Six of these buoyancy pieces a year fill half the ring between a flooded vehicle's equipment hold and its skin, down to 6,000 m. Measured from the hull's axis, the skin's inner radius grows from 300.4 to 319.9 mm over the piece's 92 mm length. A hold 380 wide and 326 high, with 50 mm corners, stays free, as does a spine slot 96 wide up to 215. The piece stands on two bearers, 20 mm wide, at 225 to each side with their tops at 3; each offers an M5 thread, 8 mm off mid-length in opposite directions. Side rails reach up to 16 just inside the skin. Two M6 tie rods at 150 out and 195 up join it to its neighbours, and the block of three lifts with about 100 N. Air must reach a 20 mm skin vent at mid-length, 8 degrees off the crown, to the right as seen from the wide end.

Lift at 600 bar calls for syntactic foam, here the light 0.54 kg/L board. The arch is routed flat, with its length as the board's thickness.

Outside, a 10 mm land at radius 317.2 runs into a straight cone down to 299.6. The hull bulges outward between those points, so the foam stays clear of the skin. The feet rest on the bearers at 3 mm. Beyond 269 mm the underside steps up to 16.5, over the rails.

This slice carries the screws for the whole block. Each head sits on a wide washer in a 20 mm seat at 56 mm, with 53 mm of foam beneath it. At 50 N a screw, the washer presses with 0.4 MPa. The 9 mm screw holes let the foam shrink past the M5 shanks. A 32 mm spot face gives each seat's drill a square start on the round flank. The ties pass through 7 mm holes, and a 20 mm bore leads air to the vent.

The model, in CadQuery:

```python
"""Shoulder foam B."""

import math
import cadquery as cq

HULL_R = 365
VENT_D = 20
VENT_X, VENT_ANGLE = 860, 8
RAIL_H = 32
BEARER, BEARER_Y = (20, 6), 225
FOAM_LAND, FOAM_GAP = 10, 0.5
HOLD, HOLD_R, SPINE_ROOM = (380, 326), 50, (96, 430)
FOAM_TOE, FOAM_TOE_R, FOAM_SEAT_Z, FOAM_SEAT_D, FOAM_HOLE_D, STAGGER = 30, 11, 56, 20, 9, 8  # the holes leave room for the foam to shrink
FOAM_SPOT_D, FOAM_LIP = 32, 3  # a spot face lets each seat's drill start square, and leaves a blunt lip outside it
TIE_AT = (150, 195)  # two threaded rods draw a block's slices together
TIE_HOLE_D = 7

x0, x1 = 814, 906  # the stations of the slice's faces
thick = x1 - x0
small, large = 299.6, 317.2  # its radii at both faces


def foam_spot_face(x, z):
    """The centre of the flat at the mouth of a screw seat."""
    r = large - (large - small) * (z - FOAM_LAND) / (thick - FOAM_LAND)
    lip = BEARER_Y + FOAM_SEAT_D / 2 + FOAM_LIP
    return x, math.floor(math.sqrt(r**2 - lip**2)), z


def bore_up(at, d):
    """A cylinder that rises along y from a point."""
    return cq.Workplane("XZ", origin=at).circle(d / 2).extrude(-HULL_R)


piece = (
    cq.Workplane("XZ")
    .polyline([(0, 0), (large, 0), (large, FOAM_LAND), (small, thick), (0, thick)])
    .close()
    .revolve(360, (0, 0, 0), (0, 1, 0))
)

toe, ledge, sole = math.floor(small - FOAM_TOE), RAIL_H / 2 + FOAM_GAP, BEARER[1] / 2
outline = (
    cq.Workplane("XY")
    .moveTo(toe, sole)
    .lineTo(toe, ledge - FOAM_TOE_R)
    .tangentArcPoint((FOAM_TOE_R, FOAM_TOE_R))
    .lineTo(HULL_R, ledge)
    .lineTo(HULL_R, HULL_R)
    .lineTo(-HULL_R, HULL_R)
    .lineTo(-HULL_R, ledge)
    .lineTo(-toe - FOAM_TOE_R, ledge)
    .tangentArcPoint((FOAM_TOE_R, -FOAM_TOE_R))
    .lineTo(-toe, sole)
    .close()
    .extrude(thick)
)
piece = piece.intersect(outline)

for size, r in ((HOLD, HOLD_R), (SPINE_ROOM, 15)):
    piece = piece.cut(cq.Workplane("XY").box(*size, 3 * thick).edges("|Z").fillet(r))

# screws to the bearers
for side in (1, -1):
    x, z = side * BEARER_Y, thick / 2 + side * STAGGER
    piece = piece.cut(bore_up(foam_spot_face(x, z), FOAM_SPOT_D))
    piece = piece.cut(bore_up((x, FOAM_SEAT_Z, z), FOAM_SEAT_D))
    piece = piece.cut(bore_up((x, 0, z), FOAM_HOLE_D))

# ties
ties = (
    cq.Workplane("XY")
    .pushPoints([(side * TIE_AT[0], TIE_AT[1]) for side in (1, -1)])
    .circle(TIE_HOLE_D / 2)
    .extrude(thick)
)
piece = piece.cut(ties)

# air on its way to a vent
inner = SPINE_ROOM[1] / 2
a = math.radians(90 + VENT_ANGLE)
vent = (
    cq.Workplane(cq.Plane(origin=(0, 0, x1 - VENT_X), xDir=(0, 0, 1), normal=(math.cos(a), math.sin(a), 0)))
    .workplane(offset=inner - 2)
    .circle(VENT_D / 2)
    .extrude(large - inner + 4)
)
piece = piece.cut(vent)

result = piece
```
